A helicopter's stabiliser bar carries a small plastic paddle at each end. A paddle is heavier behind the bar than ahead of it, and would twist as it spins. A weight in its nose has to balance it.

- The paddle has a hole parallel to the bar, 13.5 mm ahead of the bar's axis. It is 6.2 mm across and 132.5 mm deep, and opens at the paddle's inner end, 340 mm from the mast.
- At its outer end the hole narrows to 4 mm, which leaves a shoulder.
- The weight must supply 330 to 400 g mm about the bar.
- The rotor turns at 1,200 rpm. The weight must stay in even if its bond fails, and press on the nylon shoulder with less than 20 MPa.
- Twenty a year.

Divide the moment by the 13.5 mm arm, and the weight has to be 24 to 30 g. Aluminium can't do that: a 6 mm rod as long as the hole would weigh 10 g. Steel can. A 6 mm rod, 125 mm long, weighs 27.7 g and supplies 374 g mm.

The 6 mm diameter leaves 0.1 mm all round for adhesive. The rod goes in from the inner end until it meets the shoulder, and 7.5 mm of the hole stay empty behind it.

Spinning pushes it outward, onto that shoulder, so the bond doesn't carry the pull. With its middle at 410 mm, the pull is 0.0277 × 0.41 × 126² = 180 N. Over the 15.7 mm² ring between 4 and 6 mm, that is 11 MPa.

Bright bar of free-cutting steel already has the right diameter, so each weight is one saw cut, with no machining.

The part in CadQuery (millimetres):

```python
"""Paddle weight. Bonded into a paddle's nose from the root, so that its pull seats it on the end of its hole."""

import cadquery as cq

PADDLE_ROD = (6, 125, 13.5)

d, length, _ = PADDLE_ROD
weight = cq.Workplane("XY").circle(d / 2).extrude(length)

result = weight
```
